A greased cable trunk, 19 mm across, passes through a hollow steel trunnion in a robot's shoulder. The joint swings through 190°, and the cables rub on whatever they touch. Protect them from the steel.

The trunnion's bore is Ø72 and 24 mm long, with a 0.5 mm chamfer at its inner end. Its outer face is flat and carries twelve button-head screws on Ø97; the heads are Ø7.6 and 2.2 high. The cables also sweep across this face. Leave the bore as open as you can.

The part goes in from the outside before the trunnion is mounted, and must stay there for good without screws or glue, between 5 and 40 °C. We build 600 robots a year.

Cables need a slippery surface without edges, so the liner is acetal, turned in one piece.

The tube's wall is 2.5 mm, which leaves a Ø67 passage. Both mouths are rounded to 2 mm. The flange is Ø88, just inside the ring of screw heads, and 2.5 mm thick. It stands above the 2.2 mm heads, so the cables slide over the flange and not over the screws. The flange's upper edge is rounded to 1 mm, because the cables sweep across it too: a 0.3 mm chamfer, like the one on its underside, would leave two edges for them to rub on.

The tube is Ø72.08, a press fit of 0.08 mm. That alone would not last: cooled by 15 °C, acetal shrinks about 15 × 0.0001 × 72 = 0.11 mm more than steel. A barb 0.35 mm high therefore springs out into the chamfer at the far end. The nose beyond it stands out by 1 mm and is ramped, so that the barb can be pressed through the bore.

The part in CadQuery (millimetres):

```python
"""J2 cable liner."""

import cadquery as cq

SPIGOT_PLAY = 0.1
PRESS = 0.02  # on the diameter
BEARING_WIDTH = 10
THICK, PCD, M, BORE = 4, 97, 4, 72  # the J2 trunnion
LINER_WALL, LINER_MOUTH, LINER_RIM = 2.5, 2, 1  # the flange stands higher than the trunnion's screw heads, and its rim is rounded for the cables
LINER_NOSE, LINER_BARB = 1, 0.35  # a liner's nose stands out of its trunnion, where the barb catches in the bore's lead-in
J2_FLOOR = 95
RING_TOP = 85
EDGE = 0.3

end = RING_TOP - J2_FLOOR - BEARING_WIDTH - THICK - LINER_NOSE
body = (BORE + 4 * PRESS) / 2
flange = (PCD - 2 * M - 1) / 2
bore = (BORE - 2 * LINER_WALL) / 2

result = (
    cq.Workplane("XZ")
    # the ramp, the barb's crest and its back
    .moveTo(BORE / 2 - SPIGOT_PLAY, end)
    .lineTo(BORE / 2 + LINER_BARB, end + LINER_NOSE)
    .lineTo(body, end + LINER_NOSE + LINER_BARB)
    .lineTo(body, 0)
    .lineTo(flange - EDGE, 0)
    .lineTo(flange, EDGE)
    # the rim's rounding takes the place of the contour's last chamfer
    .lineTo(flange, LINER_WALL - LINER_RIM)
    .tangentArcPoint((flange - LINER_RIM, LINER_WALL), relative=False)
    .lineTo(bore + LINER_MOUTH, LINER_WALL)
    .tangentArcPoint((bore, LINER_WALL - LINER_MOUTH), relative=False)
    .lineTo(bore, end + LINER_MOUTH)
    .tangentArcPoint((bore + LINER_MOUTH, end), relative=False)
    .close()
    .revolve(360, (0, 0, 0), (0, 1, 0))
)
```
